- Front end of the recoil spring pack that lets a crawler's idler give way to a stone.
- Datum: the rear face of a 20 mm steel yoke plate with a 36.5 mm hole. The idler's rim turns 3 mm ahead of the plate.
- Outer spring: 54 mm inside, 84 outside; it stands on the plate and has to be centred.
- Inner spring: 34 mm inside, 52 outside; it begins 8 mm behind the datum.
- A cylinder's end, 32 mm across, stands 60 mm behind the datum. It may come 20 mm closer, then must be stopped.
- A shoulder screw, 16 × 40 mm with a head 24 mm wide and 10 high, goes in from the front into that cylinder. It holds the pack together and slides as the pack closes.
- Load: springs 8.2 kN at rest, 13.7 kN at the stop.
- Mud. 200 a year.

Everything here is round and on one line, so it is a turned piece. S355 is strong enough and can be welded to the yoke.

A 36 mm spigot, 10 mm long, enters the plate's hole. Behind it a 53 mm step centres the outer spring. The step is 8 mm long, and its end bears the inner spring. Then a 32 mm stem runs inside the inner spring to 40 mm behind the datum. That leaves exactly 20 mm to the cylinder, so stem and cylinder are the stop.

The screw's 40 mm shoulder ends at the cylinder, 60 mm back, so its head must bear 20 mm behind the datum. I bore 25 mm from the front down to there, and 16.2 mm beyond. When the pack closes, the head moves 20 mm forward and ends flush with the spigot, well clear of the idler.

The thinnest tube, 32 mm over 25, carries 8.2 kN at 26 MPa.

The model, in FreeCAD:

```python
"""Front seat."""

import FreeCAD as App
import Part
from FreeCAD import Vector

LEAD_IN = 1
RECOIL = 20
SPIGOT_D = 36
SPIGOT_L = 10
GUIDE_D = 53
GUIDE_L = 8
STEM_D = 32
FRONT_CUP = 40
HEAD_ROOM = 25
BOLT_D = 16
BOLT_L = 40


def section(points):
    """Half the section of a round piece, from (radius, z) points."""
    corners = [Vector(r, 0, z) for r, z in points]
    return Part.Face(Part.makePolygon(corners + corners[:1]))


def spring_guide(length):
    """From a plate's face: the step that centres the outer spring and bears the inner one, and the stem that ends the recoil."""
    c = LEAD_IN
    return [(GUIDE_D / 2, 0), (GUIDE_D / 2, GUIDE_L - c), (GUIDE_D / 2 - c, GUIDE_L), (STEM_D / 2, GUIDE_L), (STEM_D / 2, length - c), (STEM_D / 2 - c, length)]


def front_seat_profile():
    """z = 0 is the back of the yoke plate."""
    floor, bore, c = FRONT_CUP + RECOIL - BOLT_L, BOLT_D / 2 + 0.1, LEAD_IN
    return [(HEAD_ROOM / 2, -SPIGOT_L), (SPIGOT_D / 2 - c, -SPIGOT_L), (SPIGOT_D / 2, c - SPIGOT_L), (SPIGOT_D / 2, 0), *spring_guide(FRONT_CUP),
            (bore, FRONT_CUP), (bore, floor), (HEAD_ROOM / 2, floor)]


seat = section(front_seat_profile()).revolve(Vector(0, 0, 0), Vector(0, 0, 1), 360)

result = seat
Part.show(result)
```
